The front bumper of a 4 t off-road vehicle is a 60 mm square steel beam, held clear of the hull by three of these pieces. The gap between the beam's back and the upright 2.5 mm steel front of the hull is 77.5 mm. Behind the middle piece this sheet is backed by a hollow steel cross member, 40 x 120 x 3 mm, which starts 15 mm above the piece's underside, and below that by two 6 mm gussets in line with the piece's sides. The pieces sit level with the beam, one in the middle and one 545 mm to either side. A towing socket is fixed under the middle one, with its axis 60 mm lower, and pulls forward with up to 24.5 kN; take it that this one piece may have to carry all of it. Water, mud and knocks are normal. With 60 vehicles a year, 180 are needed.

The worst case is the middle piece with the whole pull: 24.5 kN in tension, plus 24.5 x 0.06 = 1.47 kN m because the socket hangs lower.

A 60 x 60 x 3 mm hollow section in S355 has the beam's own outline, so its walls run into the beam's edges and weld all round. Those edges are rounded by 6 mm, so at the upper and lower walls a gap opens from 0.8 mm at the inside of the wall to 6 mm at the outside; the weld must fill it flush. At the vent hole, tension gives about 38 MPa and bending about 130 MPa, together some 170 MPa against a yield of 355.

Each piece is sawn square to 77.5 mm, the exact gap. Welding closes both ends, and the hot air inside would blow through the last bit of the seam. A 5 mm hole in the middle of the underside lets it out. On the outer two it later drains any water; on the middle one the socket covers it, and the lower seams too. With the socket on first, the air would be trapped and those seams out of reach. So the order of welding is fixed: the three pieces to the beam, then to the hull, each all round, and only then the socket, from below. The socket's upper edge at the hull is drawn square and would foul the seam there; it must be bevelled by 4 mm, which the socket's designer is asked to do. The three pieces are identical, so the outer two are stronger than they need to be.

The model, in CadQuery:

```python
"""Bumper stay."""

import cadquery as cq

HULL_T = 2.5
BOW_Y = 1628
BUMPER = 60
BUMPER_Y = 1738
TUBE_T = 3
VENT_D = 5


def tube(w, h, wall, length):
    """Hollow section along y, w wide and h high, about its middle."""
    outer = cq.Workplane("XY").box(w, length, h).edges("|Y").fillet(2 * wall)
    inner = cq.Workplane("XY").box(w - 2 * wall, length, h - 2 * wall).edges("|Y").fillet(wall)
    return outer.cut(inner)


STAY_L = BUMPER_Y - BUMPER / 2 - BOW_Y - HULL_T
w = BUMPER
h = BUMPER
length = STAY_L

result = (
    tube(w, h, TUBE_T, length)
    .faces("<Z")
    .workplane(origin=(0, 0, -h / 2))
    .hole(VENT_D, 5)  # the towing socket covers that of the middle stay, so it goes on after both ends are welded
)
```
